A lead screw lies along the lid of a sewer crawler and drives its camera lift. Its thrust is taken at the rear. The front tip needs steadying, and that is this part's job.

Datum: lid's top face, the screw's mid-plane, and the screw's front shoulder (y = 0, forward positive).
- Screw axis 5 mm above the lid; plain stainless tip 4.95 mm across, from y = 0 to 8.5.
- The screw turns at up to 222 rpm and must never push endways on this part.
- The lid is solid from y = −3.5 forward.
- The lift's slider comes to y = −7.7.
- Folded, the lift's carrier reaches back to y = 10.2, from 12.4 mm above the lid upward.
- Open to sewage and grit; no seal; 150 a year.

Brass C360 runs against the stainless tip without a separate bush and stands the wet, so block and bearing are one piece, milled from bar.

The bore is 5 mm for the 4.95 mm tip and 8 mm long, with a 0.3 mm lead-in on the side where the screw enters. The block starts 0.5 mm ahead of the screw's shoulder. That gap keeps thrust off it even when the screw's end play is taken up.

A post 11 mm wide and 11 mm high leaves 3 mm of brass beside the bore and 3.5 mm above it, and stays below the folded carrier. The foot is 26 × 8 × 3 mm. Its two 2.7 mm holes, 9.5 mm either side of the middle, let M2.5 button heads sit clear of the post. Their play lets the block find the screw's line before it is tightened.

CAD program (CadQuery, mm):

```python
"""End block, drawn where it sits in the crawler: the lid's top face is z = 91, the screw's front shoulder y = -59.5, and y counts aft, against the brief's."""

import cadquery as cq

SIDES = (1, -1)  # the crawler's left, then its right
CLEAR = {1.6: 1.8, 2: 2.2, 2.5: 2.7, 3: 3.4, 4: 4.5, 5: 5.5}
LEAD = 0.3
LID_Z1 = 91
SCREW_Z = 96
SCREW_JOURNAL = 5
END_BLOCK_Y0, END_BLOCK_Y1, END_BLOCK_X, END_BLOCK_T, END_POST_X, END_POST_Z, END_SCREW_X = -68, -60, 13, 3, 5.5, 102, 9.5

END_SCREWS = [(s * END_SCREW_X, 0) for s in SIDES]

top = LID_Z1 + END_BLOCK_T
width = END_BLOCK_Y1 - END_BLOCK_Y0
block = (
    cq.Workplane("XY", origin=(0, (END_BLOCK_Y0 + END_BLOCK_Y1) / 2, LID_Z1))
    .rect(2 * END_BLOCK_X, width)
    .extrude(END_BLOCK_T)
    .edges("|Z")
    .fillet(1.5)
    .faces(">Z")
    .workplane()
    .pushPoints(END_SCREWS)
    .hole(CLEAR[2.5])
    .faces(">Z")
    .workplane()
    .rect(2 * END_POST_X, width)
    .extrude(END_POST_Z - top)
)

# A bore with a lead-in.
result = (
    block.faces(">Y")
    .workplane(origin=(0, END_BLOCK_Y1, SCREW_Z))
    .cskHole(SCREW_JOURNAL, SCREW_JOURNAL + 2 * LEAD, 90)
)
```
